- Turns a rack's stroke into a 45° swing of an actuator's shaft.
- Datum: middle of the teeth on the shaft axis, rear positive.
- Shaft: 22.54 mm seat from -15.5 to 14.5, then a 28 mm shoulder at 14.5. A 4.76 mm square key, 25.4 long, stands 12.61 mm from the axis, opposite the rack.
- Rack: module 2, 20°, pitch line 20 mm from the axis, 28 mm wide there.
- Front bush: a flat face at -16.6 with a 22.26 mm bore takes 356 N of forward thrust. Shaft end play is 0.2 mm in all, half of it here.
- It passes through a 43.4 mm bore, rear end first, and slides endways into the rack's teeth by hand, unseen.
- Tooth force 2,088 N reversing, 4.6 kN in a stop blow. Greased.
- 2,000 a year.

A 20 mm pitch radius at module 2 gives 20 teeth, enough to avoid undercut. The flanks see about 820 MPa with a load factor, so the steel is 16MnCr5, hobbed and case hardened, with bore and faces ground afterwards.

Tips are shortened to 43 mm to pass the 43.4 mm bore. The teeth are 29 mm wide, which covers the rack at the pitch line. A 33 mm hub, 2 mm long, brings the thrust face forward to -16.5.

The 22.5 mm bore is a press fit on the seat, so friction carries the working torque and the key backs it up. The keyway lies under a tooth on the side away from the rack, which never meshes, and leaves 4.8 mm of rim below the tooth roots.

For blind entry, four countersinks in the rear face point the ends of the three teeth that meet the rack first.

The part in CadQuery (millimetres):

```python
"""Pinion. Along Z, the hub at -Z, the keyway under the tooth at +X."""

from math import acos, cos, pi, radians, sin, tan
import cadquery as cq

MODULE, TEETH, PRESSURE_ANGLE = 2, 20, 20
BACKLASH = 0.1  # off each of the two members, 0.6 degrees in all
PITCH_R = MODULE * TEETH / 2
TIP_R, ROOT_R = PITCH_R + 0.75 * MODULE, PITCH_R - 1.25 * MODULE  # short tips pass the front bush's shoulder; contact ratio 1.6
EDGE = 0.3
ROOT_FILLET = 0.5
THRUST_SPAN = 33  # from the pinion's hub to the back of the collar
PINION_W, PINION_CHAMFER, PINION_HUB_D, PINION_BORE = 29, 0.8, 33, 22.5
PINION_KEY_W = 4.76
PINION_KEYWAY_TOP = 12.7
POINTED_GAPS, POINT_AT, POINT_R = 4, 21, 3  # countersinks point the ends of the three teeth that slide into mesh


def pinion_gap():
    """The space between two involute teeth, about +X."""
    alpha = radians(PRESSURE_ANGLE)
    base = PITCH_R * cos(alpha)
    half = (pi * MODULE / 2 + BACKLASH) / 2 / PITCH_R - (tan(alpha) - alpha)
    radii = [base + (TIP_R + 0.5 - base) * (k / 6) ** 1.5 for k in range(7)]
    turns = [half + tan(acos(base / r)) - acos(base / r) for r in radii]
    flank = [(r * cos(t), r * sin(t)) for r, t in zip(radii, turns)]
    corner_y = ROOT_R * tan(half)
    setback = 0.3 * MODULE * tan(pi / 4 - half / 2)  # from the root corner to the ends of its fillet
    return (
        cq.Workplane("XY")
        .moveTo(ROOT_R, 0)
        .lineTo(ROOT_R, corner_y - setback)
        .tangentArcPoint((ROOT_R + setback * cos(half), corner_y + setback * sin(half)), relative=False)
        .lineTo(*flank[0])
        .spline(flank[1:], includeCurrent=True)
        .lineTo(TIP_R + 2, flank[-1][1])
        .lineTo(TIP_R + 2, 0)
        .mirrorX()
        .extrude(PINION_W / 2, both=True)
    )


def pointed_gaps():
    """The middles of the gaps beside the teeth that enter the rack, about -X."""
    pitch = 360 / TEETH
    return cq.Workplane("XY", origin=(0, 0, PINION_W / 2)).polarArray(
        POINT_AT, 180 - (POINTED_GAPS - 1) * pitch / 2, pitch, POINTED_GAPS, fill=False
    )


gap = pinion_gap().val()
gaps = (
    cq.Workplane("XY")
    .polarArray(0, 180 / TEETH, 360, TEETH)
    .eachpoint(lambda loc: gap.moved(loc), True)
)
keyway = (
    cq.Workplane("XY")
    .box(PINION_KEYWAY_TOP, PINION_KEY_W, 2 * THRUST_SPAN, centered=(False, True, True))
    .edges("|Z")
    .fillet(ROOT_FILLET)
)
point = cq.Solid.makeCone(0, POINT_R, POINT_R, pnt=cq.Vector(0, 0, -POINT_R))
points = pointed_gaps().eachpoint(lambda loc: point.moved(loc), True)
hub = cq.Workplane("XY").circle(PINION_HUB_D / 2).extrude(-THRUST_SPAN / 2)

pinion = (
    cq.Workplane("XY")
    .cylinder(PINION_W, TIP_R)
    .edges("%CIRCLE")
    .chamfer(PINION_CHAMFER)
    .union(hub)
    .edges(cq.selectors.RadiusNthSelector(0))
    .edges(">Z")
    .fillet(ROOT_FILLET)
    .faces("<Z")
    .edges()
    .chamfer(EDGE)
    .faces(">Z")
    .workplane()
    .hole(PINION_BORE)
    .faces("<Z or >Z")
    .edges(cq.selectors.RadiusNthSelector(0))
    .chamfer(PINION_CHAMFER)
    .cut(keyway)
    .cut(gaps)
    .cut(points)
)

result = pinion
```
